This part couples a toy gearmotor's shaft to the axle that it drives. Both are 4.8 mm cross sections with 1.8 mm ribs, in line. From the motor's front face, the shaft reaches out 7.5 mm and the axle's end begins at 8.3 mm; the next part in the way stands at 24 mm. The motor stalls at 0.055 N m and runs at up to 370 rpm. In two places on each robot the motor is pressed down between parts already built, so the coupling must first slide back along the axle by 8 mm, then forward on to the shaft, by a child's hand. It must not creep off in use. Dry rooms, 300,000 a year.

Both ends are the same cross, so one straight cross bore right through couples them and lets the part slide over the joint. At 15.8 mm long it takes in about 7.3 mm of shaft and 7.7 mm of axle. The bore's flanks carry the 0.055 N m, with 0.025 mm of play across a rib; across the diameter it is 0.05 mm.

Endwise it is held by crush ribs, 0.09 mm tight, in a ring 3 mm long at the middle. The two ends meet there, so one ring bears on both. This is also the weak spot: I estimate 46 to 69 N to slide it, to be tried with children.

The outside is 7.4 mm across. Four shallow flutes run along it between the bore's arms, where the wall is thickest. They even out the wall and help fingers to turn it into line with the shaft. For the slide they give no hold, as they run the same way: there the fingers have friction alone. It is injection moulded in ABS, split along its axis, with a slide from each end for the bore.

As drawn, the part misses the need that a child's hand can slide it. With a friction of about 0.5 between skin and ABS, two fingertips must pinch with 46 to 69 N, and a young child manages some 30 to 45 N. Two opposite crush ribs of the four must go: that halves the slide to 23 to 35 N, and still holds each axle end with about 6 N against creep. A collar 10 mm across at each end must give fingers an edge to push on; there is room for it, and the mould still opens.

The model, in FreeCAD:

```python
"""Sleeve, along z about its middle; the motor's front face lies at z = -8.1."""

import FreeCAD as App
import Part
from FreeCAD import Vector

PITCH = 8
PLAY = 0.1  # each side of an element stands this far inside its grid
BORE_PLAY = 0.05  # of an axle in a cross bore, on the diameter; half of it across a rib
RING_GRIP = 0.09  # of the ring of four crush ribs that holds it endwise
RING = 1
CRUSH_W = 0.25
AXLE_D = 4.8
AXLE_RIB = 1.8
LEAD_IN = 0.3
SLEEVE_D = 7.4
SLEEVE_L = 2 * PITCH - 2 * PLAY
SLEEVE_FLUTE = (4, 0.4)  # diameter, depth
ORIGIN = Vector(0, 0, 0)
X = Vector(1, 0, 0)
Z = Vector(0, 0, 1)


def box(x, y, z):
    """A box about the origin."""
    return Part.makeBox(x, y, z, Vector(-x / 2, -y / 2, -z / 2))


def cylinder(diameter, length):
    """A cylinder along z about the origin, its seam at 45 degrees, clear of the cross."""
    return Part.makeCylinder(diameter / 2, length, Vector(0, 0, -length / 2)).rotated(ORIGIN, Z, 45)


def rectangle(x, y, z):
    """The outline of a rectangle about the z axis, at height z."""
    corners = [
        Vector(-x / 2, -y / 2, z),
        Vector(x / 2, -y / 2, z),
        Vector(x / 2, y / 2, z),
        Vector(-x / 2, y / 2, z),
    ]
    return Part.makePolygon(corners + corners[:1])


def cross(length, less=0):
    """A cross axle of that length, or a bore that much smaller."""
    rib = AXLE_RIB - less / 2
    arms = box(PITCH, rib, length).fuse(box(rib, PITCH, length)).removeSplitter()
    return arms.common(cylinder(AXLE_D - less, length))


def crush_ribs(ring):
    """The ring of a cross bore: a crush rib bears on each crest of the axle."""
    ribs = box(PITCH, CRUSH_W, ring).fuse(box(CRUSH_W, PITCH, ring)).removeSplitter()
    return ribs.cut(cylinder(AXLE_D - RING_GRIP, ring))


def cross_mouth():
    """The lead-in of a cross bore under the face z = 0: its flanks turn an axle's ribs into line."""
    depth = 3 * LEAD_IN
    width = AXLE_RIB + 4 * LEAD_IN
    arm = Part.makeLoft(
        [
            rectangle(PITCH, width, LEAD_IN),
            rectangle(PITCH - 2 * depth, width - 2 * depth, LEAD_IN - depth),
        ],
        True,
        True,
    )
    cone = Part.makeCone(
        AXLE_D / 2 - LEAD_IN, AXLE_D / 2 + 2 * LEAD_IN, depth, Vector(0, 0, LEAD_IN - depth)
    ).rotated(ORIGIN, Z, 45)
    return arm.fuse(arm.rotated(ORIGIN, Z, 90)).common(cone)


def cross_bore(length, ring=RING):
    """Along z through a piece of that length, with its gripping ring about z = 0."""
    bore = cross(length, -BORE_PLAY).cut(crush_ribs(ring))
    mouth = cross_mouth().translated(Vector(0, 0, length / 2))
    return bore.fuse(mouth).fuse(mouth.rotated(ORIGIN, X, 180))


part = cylinder(SLEEVE_D, SLEEVE_L)
flute = Part.makeCylinder(
    SLEEVE_FLUTE[0] / 2,
    SLEEVE_L,
    Vector((SLEEVE_D + SLEEVE_FLUTE[0]) / 2 - SLEEVE_FLUTE[1], 0, -SLEEVE_L / 2),
)
# each flute's seam lies on its outer side, clear of the sleeve
flute.rotate(flute.CenterOfMass, Z, 0)
for angle in (45, 135, 225, 315):
    part = part.cut(flute.rotated(ORIGIN, Z, angle))
part = part.cut(cross_bore(SLEEVE_L, 3 * RING))  # one ring for both axle ends

result = part
Part.show(result)
```
